- Carries the DC switchgear of a car charger, about 9 kg complete, on an upright plate.
- Datum: its middle on the plate; x across, y up, z out.
- Plate threads: M5 at (±65, ±195).
- Six contactors on M4 studs 68 apart: four upright at x = ±30 and ±100, y = -100; two level at x = ±65, y = 112.
- Two insulating bars, 272 long, lie across at y = ±158, with M4 threads in their ends at z = 22 and 52.
- Copper bars leave past both ends (top and bottom) at z = 72.
- Board deck, 272 wide: M4 at y = ±120, z = 119. Cover: M4 at y = ±156, z = 132; its top is at z = 170.
- Two 60 mm fans on the right at y = -40 and -112, z = 50, each on two M4 screws at opposite corners of a 50 mm square. Their leads enter through a grommet for a 16 mm hole at y = -76, z = 92.
- Two wire bundles run outward from the plate along the outside of the right wall, and are tied to it at z = 80: one 5 thick at y = 100, one 8 thick at y = 15.
- Looms with plugs up to 23 x 9 enter on both sides at y = ±100, z = 148.
- Warm, dry cabinet air. 800 a year.

Copper bars leave at top and bottom, so I leave both ends open and fold a plain channel: 276 wide outside, which gives the 272 between the walls that bars and deck need. The walls are 330 long. The floor runs on to 410, which brings the four mounting screws out past the walls, where a driver reaches them.

The walls are 140 high, enough for the cover's screws at 132. Only where the looms enter do they rise, in ears up to 163, each with a slot 64 x 14 that passes the plugs. Each fan has a 54 mm opening.

The load is 9 kg, or 88 N on four M5 screws. Aluminium 5052 at 2 mm carries that, folds at an inside radius of 2 and needs no coating in dry air. With this many holes, laser cutting before two bends is the natural way. Studs and nuts are pressed in, so nothing has to be held from behind.

CAD program (FreeCAD, mm):

```python
"""Controller tray."""

import math

import FreeCAD as App
import Part
from FreeCAD import Vector

BOTH = (-1, 1)  # left, right
CLEAR = {3: 3.4, 4: 4.5, 5: 5.5, 6: 6.6, 8: 9, 10: 11, 12: 13.5}  # clearance holes
CLINCH = {4: (5.4, 7.9), 5: (6.4, 8.7)}  # self-clinching nuts: hole, body
T = 2  # thickness of the sheet; all bends have an inside radius of one thickness
BOX_HALF = 138
BOX_END = 165
BOX_L = 410
BOX_WALL = 140
BOX_SCREWS = [(a * 65, b * 195) for a in BOTH for b in BOTH]
LANES = (-100, -30, 30, 100)
BLOCK_Y = 158
BLOCK_SCREWS = (22, 52)
OUTLET_Y = -100
BRIDGE = (65, 112)
RELAY_FEET = 34
DECK_SCREW = (120, 119)
LID_SCREW = (156, 132)
DECK_SLOT = (64, 14)
LOOM_Z = 148
ENTRIES, ENTRY_RIM = [(s * 100, LOOM_Z) for s in BOTH], 8  # two slots of the size DECK_SLOT in each wall, through which the plugs pass
BOX_FANS, BOX_FAN_HOLES, BOX_FAN_LEAD = [(-40, 50), (-112, 50)], [(-25, -25), (25, 25)], (-76, 92)
BOX_GROMMET = 16
TIE_SLOT = (3, 7)
TIE_ROOM = 6
UPRIGHT = 0
WALL_TIES = {"12 V": (5, UPRIGHT, [(100, 80)]), "230 V": (8, UPRIGHT, [(15, 80)])}


def about(centre, points):
    return [(centre[0] + u, centre[1] + v) for u, v in points]


def round_each(centres, points):
    return [p for c in centres for p in about(c, points)]


def trough(half, floor, r):
    """A block as long as the walls, with its two lower long edges rounded."""
    block = Part.makeBox(2 * half, 2 * BOX_END, BOX_WALL - floor, Vector(-half, -BOX_END, floor))
    edges = [e for e in block.Edges if abs(e.Length - 2 * BOX_END) < 1e-6 and e.CenterOfMass.z < floor + 1]
    return block.makeFillet(r, edges)


def round_corners(sheet, r):
    """Round the corners of a flat sheet of thickness T."""
    return sheet.makeFillet(r, [e for e in sheet.Edges if abs(e.Length - T) < 1e-6])


def floor_holes(d, at):
    return [Part.makeCylinder(d / 2, T, Vector(x, y, 0)) for x, y in at]


def wall_holes(x, d, depth, at):
    """Cylinders along +x from x, at places (y, z)."""
    return [Part.makeCylinder(d / 2, depth, Vector(x, y, z), Vector(1, 0, 0)) for y, z in at]


def wall_slots(x, w, h, depth, at):
    """Round-ended slots, w along y and h along z, cut along +x from x."""
    r = min(w, h) / 2
    run, way, across = max(w, h) / 2 - r, Vector(0, 1, 0), Vector(0, 0, r)
    if h > w:
        way, across = Vector(0, 0, 1), Vector(0, r, 0)
    slots = []
    for y, z in at:
        a, b = Vector(x, y, z) - way * run, Vector(x, y, z) + way * run
        wire = Part.Wire([
            Part.LineSegment(a + across, b + across).toShape(),
            Part.Arc(b + across, b + way * r, b - across).toShape(),
            Part.LineSegment(b - across, a - across).toShape(),
            Part.Arc(a - across, a - way * r, a + across).toShape(),
        ])
        slots.append(Part.Face(wire).extrude(Vector(depth, 0, 0)))
    return slots


def tie_points(d, turn, places):
    """The two slots of each tie round such a bundle."""
    return round_each(places, [(0, s * (d + TIE_ROOM) / 2) if turn else (s * (d + TIE_ROOM) / 2, 0) for s in BOTH])


RELAYS = [(x, OUTLET_Y, 90) for x in LANES] + [(s * BRIDGE[0], BRIDGE[1], 0) for s in BOTH]  # x, y, turn


def relay_points(reach):
    return [
        (x + s * reach * math.cos(math.radians(turn)), y + s * reach * math.sin(math.radians(turn)))
        for x, y, turn in RELAYS
        for s in BOTH
    ]


BLOCK_FIX = [(s * BLOCK_Y, z) for s in BOTH for z in BLOCK_SCREWS]
DECK_FIX, LID_FIX = ([(s * y, z) for s in BOTH] for y, z in (DECK_SCREW, LID_SCREW))
BOX_FAN_FIX = round_each(BOX_FANS, BOX_FAN_HOLES)

# folded sheet, longer floor and the raised rims of the entries
folded = trough(BOX_HALF, 0, 2 * T).cut(trough(BOX_HALF - T, T, T))
floor_w = 2 * BOX_HALF - 5 * T
sheets = [round_corners(Part.makeBox(floor_w, BOX_L, T, Vector(-floor_w / 2, -BOX_L / 2, 0)), 4)]
rim_w, rim_h = (size + 2 * ENTRY_RIM for size in DECK_SLOT)
for x in (-BOX_HALF, BOX_HALF - T):
    for y, z in ENTRIES:
        sheets.append(round_corners(Part.makeBox(T, rim_w, rim_h, Vector(x, y - rim_w / 2, z - rim_h / 2)), 5))
body = folded.fuse(sheets).removeSplitter()

# floor
cuts = floor_holes(CLEAR[5], BOX_SCREWS)
cuts += floor_holes(4, relay_points(RELAY_FEET))

# both walls
cuts += wall_slots(-BOX_HALF, *DECK_SLOT, 2 * BOX_HALF, ENTRIES)
cuts += wall_holes(-BOX_HALF, CLEAR[4], 2 * BOX_HALF, BLOCK_FIX + DECK_FIX)
cuts += wall_holes(-BOX_HALF, CLINCH[4][0], 2 * BOX_HALF, LID_FIX)

# right wall
inside = BOX_HALF - T
for d, turn, places in WALL_TIES.values():
    cuts += wall_slots(inside, *(TIE_SLOT[::-1] if turn else TIE_SLOT), T, tie_points(d, turn, places))
cuts += wall_holes(inside, 54, T, BOX_FANS)
cuts += wall_holes(inside, BOX_GROMMET, T, [BOX_FAN_LEAD])
cuts += wall_holes(inside, CLINCH[4][0], T, BOX_FAN_FIX)

result = body.cut(cuts).removeSplitter()
Part.show(result)
```
